- Soft cover for the middle joint of a ring finger in a powered glove. It joins the firm hoops on both sides of the joint.
- Datum: the middle joint's axis, 3.5 mm toward the palm from the finger's centre.
- Finger: 16.4 mm across, bending 0 to 100°.
- The hoop toward the hand runs from 20.5 to 7.5 mm below the axis, 17 mm inside. It is of firm knit, which gives 15 % and then holds. It can be sewn to the cover by a single row at its lower end.
- The next hoop starts 7.5 mm above the axis. The neighbouring covers are sewn on at 20.5 mm below and 7.5 mm above.
- A felt pad is sewn on the cover over the knuckle, under a guide for the cord that opens the finger. It is 1.5 mm thick, reaches 120° round the back, and runs from 5.75 mm below the axis to 5.75 mm above.
- It must stay in place by its own grip and bend with little force. It is worn on skin, indoors.
- 20 a year.

At 100° the back of the finger lengthens by (8.2 + 3.5) x 1.75 = 20 mm, and the cover has to supply that. I choose nylon and elastane knit, which stretches by 120 %.

Between the hoops there are only 15 mm, and 20 mm more would be 136 %. So the band runs on under the lower hoop and is 28 mm wide. With the hoop's stitches at its lower end, the whole width works, at 73 %.

The felt pad must not hold the knit under it. Sewn on all round, it would leave 28 - 11.5 = 16.5 mm to stretch by 124 %, which is too much. A single row across its middle would leave only 7.5 mm above it. The cord keeps the pad in the middle of the bend, so half of the 20.4 mm would fall there: 10.2 / 7.5 = 136 %, too much again. So it is sewn on by a single row across the finger, along its edge toward the hand. That leaves 14.75 mm below the row and 13.25 mm above it, which stretch by 69 and 77 %.

The knit is 0.5 mm thick, which just fills the space between a 16 mm inside diameter and the 17 mm hoop. On the finger it is 16.4 + 2 x 0.5 = 17.4 mm across, and the hoop gives by 2.4 % of its 15 %. The finger stretches it by 2.5 %, enough to grip and still pull off by hand.

It is a plain strip, cut by laser to about 52 x 28 mm and closed to a ring.

The part in CadQuery (millimetres):

```python
"""Ring middle band. The z axis is the finger's centre line, toward the fingertip; z = 0 is the band's lower end, 20.5 below the joint's axis."""

import cadquery as cq

LINING = 0.5  # stretch knit of nylon and elastane, which gives 120 per cent; the thinner runs on under the sleeves
SHELL = 1

FINGER_R = 9.5  # over the sleeves
neck = 11.5  # base joint to first sleeve
link = 32  # joint to joint
gap = 7.5  # half the width of the middle joint's band

r = FINGER_R - SHELL - LINING
width = link - neck + gap  # it lines the sleeve before the joint too

result = cq.Workplane("XY").circle(r + LINING).circle(r).extrude(width)
```
